We want a panel that carries a control board over live busbars and swings aside on two pivots. 1,000 a year. The bars are 18 mm below it, at up to 575 V; electricians like to see the joints.

From the middle of the panel (x, y in mm):
- pivot brackets below, M4: (-129,-156) (52,-156)
- closing screws, M5: (-94,105.5) (17,105.5)
- board standoffs, M3 x 6 threads: (-89,-95) (-89,39) (135,-95) (135,39) (27,-21)
- cable passages for 13 x 9 mm latched plugs: x -125, -48, 29, 106 at y -128; the cables bend there
- cable ties, 4 mm holes 9 apart, given as x,y,turn from the y axis: (-142,-115,60) (-82,-45,0) (-49,-89,90) (-16,-45,0) (26,-89,90) (-95,-144,0) (105,-147,90) (102,-81,90) (92,39,90) (127,-107,90) (120,39,90)

Stay within 170 mm of the middle each way. Cabinet air is at 40 C.

It must insulate, resist flame and let the joints be seen. Clear flame-retardant polycarbonate does that and does not shatter when a tool drops on it. Everything is flat, so I rout and drill it from sheet; no mould is needed.

The outline is 305 x 327 with 3 mm corner chamfers. The sheet is 6 thick, which gives the standoffs' 6 mm threads their full length in tapped M3 holes, with nothing showing below toward the bars.

The four cable holes are 22 across, so a plug passes with its latch on. Both rims are rounded 1.5, because the cables bend over them, and in the two outer holes they flex each time the panel swings. The lower rims need a second set-up on the router.

Eleven pairs of 4 mm holes let ties hold the cables straight to the sheet, without separate clips. The pivot screws get 4.5 mm holes and the closing screws 6 mm, which allows for brackets that stand a little off their places. There are nine spare holes.

CAD program (FreeCAD, mm):

```python
"""Panel."""

import FreeCAD as App
import Part
from FreeCAD import Vector

POLE_PITCH = 108
SINK_W = 33
DISC_H = 14
SIDE_Y = (DISC_H + SINK_W) / 2  # each pole has two busbars, their middles this far to either side of its own
BRACKET_X = (300, 411)
PANEL_X, PANEL_Y, PANEL_L, PANEL_W, PANEL_T = 394, -9, 305, 327, 6
Z_NUT = -35
ANGLE_BACK = 19
PIVOT_Y = -165
LEAF_HOLE = 15
FRICTION = (4.3, 12, 1)
OUTER_Y = POLE_PITCH + SIDE_Y
LEAF_X = (BRACKET_X[0] - ANGLE_BACK - FRICTION[2], BRACKET_X[1] + ANGLE_BACK + FRICTION[2])
LEAF_SCREWS = ((LEAF_X[0] - LEAF_HOLE, PIVOT_Y), (LEAF_X[1] + LEAF_HOLE, PIVOT_Y))
LOCK_AT = [(x, OUTER_Y + Z_NUT) for x in BRACKET_X]
CABLE_X, CABLE_Y, CABLE_D = [269 + 77 * i for i in range(4)], -137, 22  # they pass a six-way plug
CABLE_ROUND = 1.5  # on both rims, where the harnesses bend as the panel swings
SPARE_HOLES = [(333, 139, 6), (366, 139, 6), (464, 134, 8), (532, 134, 8), (250, 44, 8), (250, -112, 8), (260, 32, 4.5), (260, -110, 4.5), (259, -157, 6)]
BOARD_X = 287
BOARD_Y = -122
BOARD_HOLES = [(18, 18), (18, 152), (242, 18), (242, 152), (134, 92)]
SENSE_D = 8
GATES_D = 11
TIE_HOLE, TIE_SPAN = 4, 9  # a pair of holes for each tie on the panel
PANEL_TIES = {"gate 1": (252, -124, -GATES_D, 60), "gate 2": (312, -54, -GATES_D, 0), "gate 3": (345, -98, -8, 90), "gate 4": (378, -54, -8, 0),
              "gate 5": (420, -98, -8, 90), "sense": (299, -153, SENSE_D, 0), "stack": (499, -156, 8, 90), "earth 1": (496, -90, 4, 90),
              "earth 2": (486, 30, 4, 90), "feed 1": (521, -116, 6, 90), "feed 2": (514, 30, 6, 90)}  # x, y, bundle (- under the panel), turn


def panel_holes():
    """(x, y, diameter) from the panel's middle; 3 is tapped."""
    holes = SPARE_HOLES + [(x, CABLE_Y, CABLE_D) for x in CABLE_X] + [(*at, 4.5) for at in LEAF_SCREWS] + [(*at, 6) for at in LOCK_AT]
    holes += [(BOARD_X + x, BOARD_Y + y, 3) for x, y in BOARD_HOLES]
    ties = [Vector(x, y, 0) + App.Rotation(Vector(0, 0, 1), turn).multVec(Vector(0, s * TIE_SPAN / 2, 0))
            for x, y, d, turn in PANEL_TIES.values() for s in (-1, 1)]
    holes += [(at.x, at.y, TIE_HOLE) for at in ties]
    return [(x - PANEL_X, y - PANEL_Y, d) for x, y, d in holes]


panel = Part.makeBox(PANEL_L, PANEL_W, PANEL_T, Vector(-PANEL_L / 2, -PANEL_W / 2, 0))
panel = panel.makeChamfer(3, [e for e in panel.Edges if e.BoundBox.ZLength > PANEL_T / 2])
panel = panel.cut([Part.makeCylinder(d / 2, PANEL_T + 2, Vector(x, y, -1)) for x, y, d in panel_holes()])
panel = panel.makeFillet(CABLE_ROUND, [e for e in panel.Edges if isinstance(e.Curve, Part.Circle) and round(2 * e.Curve.Radius) == CABLE_D])

result = panel
Part.show(result)
```
